Please design the lower centre plate of a small quadcopter, 150 a year. Datum: centre of the speed controller, plate underside; x right, y aft.

Four arms, 5 mm thick, stand on edge on it. Their roots are at (±18, -30.2), pointing outward 25° forward of the x axis, and at (±17.4, 28.4), pointing 40° aft. Each arm has a tenon 3 mm long, centred 6.6 inboard of its root point, and a heel whose inner face is 5 outboard. Both reach down to the underside. An M3 countersunk screw passes 5.8 to each side of every root point.

The controller mounts on a 20 or 30.5 mm square, M3. A pack 38 wide lies against the underside on a thin pad, so nothing may project there. Its 15 mm strap crosses the plate at y = 0 and should run straight up beside the pack.

An arm's 2.2 N·m reaches the plate as 155 N in its plane; the pack pulls down with 31 N.

The plate works mostly in its own plane, so 2 mm of 7075-T6 sheet is enough. At a mortise the tenon bears on about 3.4 x 1.6 mm once reliefs and lead-ins are taken off: 155 N gives some 28 MPa.

Mortises and open notches are 0.1 mm wider than the arm. Their corners have 0.8 mm reliefs, so a 1.5 mm cutter leaves no radius for the arm to ride on.

All sixteen screw holes, eight beside the arms and eight for the two controller patterns, are countersunk from below so that the heads lie flush under the pack. The plate is routed underside up, and holes, countersinks and mortises share one zero.

The outline is about 56 x 78 mm and draws in to a waist of 35.4 mm, narrower than the pack, for the strap. Three windows on the centre line save about 1.5 g.

The part in FreeCAD (millimetres):

```python
"""Battery plate."""

import math

import FreeCAD as App
import Part
from FreeCAD import Vector

PLATE_T = 2
ARM_T = 5  # set to the sheet as measured: every slot follows it
PLAY = 0.1  # of a slot on its tenon
RELIEF_R = 0.8  # corner reliefs for a 1.5 cutter
M3_HOLE = 3.2
SINK_D = 6.72  # ISO 10642 M3 head
NOSE_Y, BROW_Y, TAIL_Y = -35.3, -39.5, 33.3
NOSE_HALF, WAIST_HALF = 7.3, 17.7
CORE_HALF = [(NOSE_HALF, NOSE_Y, 3), (12, BROW_Y, 4), (23.3, BROW_Y, 4), (28.4, -28, 5), (24.3, -17.3, 6), (19.3, -12, 6),
             (WAIST_HALF, -7, 8), (WAIST_HALF, 5.8, 4), (27.8, 30.2, 2), (20.7, 38.7, 2.5), (10, 36.9, 4), (5, TAIL_Y, 3)]
WINDOW_W, WINDOW_FLAT, WINDOW_L, WINDOW_R, WINDOW_PITCH = 14.4, 5.6, 9.2, 1, 17
ESC_PATTERNS = (20, 30.5)  # standard stack patterns, M3
FRONT = (18, -30.2, -25, 90.5)
REAR = (17.4, 28.4, 40, 108.5)
ROOT_SCREW = 5.8  # to each side of the arm
TENON_X, TENON_L = -6.6, 3
HEEL_X, HEEL_END = 5, 8.7


def arm_place(arm, hand):
    """The root of an arm; hand is 1 on the right and -1 on the left."""
    x, y, sweep, _ = arm
    return App.Placement(Vector(hand * x, y, 0), App.Rotation(Vector(0, 0, 1), sweep if hand > 0 else 180 - sweep))


def spot(place, x, y=0, z=0):
    return tuple(place.multVec(Vector(x, y, z)))


CORNERS = [(arm_place(arm, hand), arm[3], hand * way) for arm, way in ((FRONT, 1), (REAR, -1)) for hand in (1, -1)]
FRONT_ROOTS, REAR_ROOTS = CORNERS[:2], CORNERS[2:]
SHORT_SCREWS = [spot(root, 0, way * side * ROOT_SCREW)[:2] for roots, way in ((FRONT_ROOTS, -1), (REAR_ROOTS, 1)) for root, _, side in roots]
LONG_SCREWS = [spot(root, 0, way * side * ROOT_SCREW)[:2] for roots, way in ((FRONT_ROOTS, 1), (REAR_ROOTS, -1)) for root, _, side in roots]


def square(pitch, y=0):
    return [(i * pitch / 2, y + j * pitch / 2) for i in (1, -1) for j in (1, -1)]


SUNK_HOLES = SHORT_SCREWS + LONG_SCREWS + [p for pitch in ESC_PATTERNS for p in square(pitch)]


def profile(steps):
    """A closed face; a step is (x, y) for a line or (via x, via y, x, y) for an arc."""
    edges = []
    start = Vector(*steps[-1][-2:], 0)
    for *via, x, y in steps:
        end = Vector(x, y, 0)
        if via:
            edges.append(Part.Arc(start, Vector(*via, 0), end).toShape())
        else:
            edges.append(Part.LineSegment(start, end).toShape())
        start = end
    return Part.Face(Part.Wire(edges))


def outline(points):
    """A polygon through (x, y, corner radius)."""
    steps = []
    for before, (x, y, radius), after in zip(points[-1:] + points[:-1], points, points[1:] + points[:1]):
        corner = Vector(x, y, 0)
        u = (Vector(before[0], before[1], 0) - corner).normalize()
        v = (Vector(after[0], after[1], 0) - corner).normalize()
        half_angle = u.getAngle(v) / 2
        setback = radius / math.tan(half_angle)
        start, end = corner + u * setback, corner + v * setback
        middle = corner + (u + v).normalize() * (radius / math.sin(half_angle) - radius)
        steps += [(start.x, start.y), (middle.x, middle.y, end.x, end.y)]
    return profile(steps)


def both_sides(half):
    return half + [(-x, *rest) for x, *rest in reversed(half) if x]


def window_face():
    return outline(both_sides([(WINDOW_FLAT / 2, -WINDOW_L / 2, WINDOW_R), (WINDOW_W / 2, 0, WINDOW_R), (WINDOW_FLAT / 2, WINDOW_L / 2, WINDOW_R)]))


def notch_face():
    """The open notch for the heel of an arm, with reliefs at its closed end."""
    x, r = HEEL_X - PLAY / 2, RELIEF_R
    end, h = x + 2 * HEEL_END, (ARM_T + PLAY) / 2
    return profile([(x, h), (x + r, h + r, x + 2 * r, h), (end, h),
                    (end, -h), (x + 2 * r, -h), (x + r, -h - r, x, -h)])


def mortise_face(side):
    """The mortise for the tenon of an arm, with a relief at each corner."""
    a, b, r = (TENON_L + PLAY) / 2, (ARM_T + PLAY) / 2, RELIEF_R
    half = [(r - a, b + r, 2 * r - a, b), (a, b), (a + r, b - r, a, b - 2 * r), (a, -b)]
    steps = [[k * c for c in step] for k in (1, -1) for step in half]
    steps = [[c * side if i % 2 else c for i, c in enumerate(step)] for step in steps]
    face = profile(steps)
    face.translate(Vector(TENON_X, 0, 0))
    return face


def core(windows):
    """The outline that both centre plates share, with a mortise and an open notch for each arm."""
    up = Vector(0, 0, PLATE_T)
    window, blank = window_face(), outline(both_sides(CORE_HALF))
    openings = [window.translated(Vector(0, y, 0)) for y in windows]
    for root, _, side in CORNERS:
        openings.append(notch_face().transformed(root.toMatrix()))
        openings.append(mortise_face(side).transformed(root.toMatrix()))
    return blank.extrude(up).cut([opening.extrude(up) for opening in openings])


plate = core((-WINDOW_PITCH, 0, WINDOW_PITCH))

sink_depth = (SINK_D - M3_HOLE) / 2
sunk_hole = Part.makeCone(SINK_D / 2, M3_HOLE / 2, sink_depth).fuse(
    Part.makeCylinder(M3_HOLE / 2, PLATE_T, Vector(0, 0, sink_depth)))
plate = plate.cut([sunk_hole.translated(Vector(x, y, 0)) for x, y in SUNK_HOLES])

result = plate
Part.show(result)
```
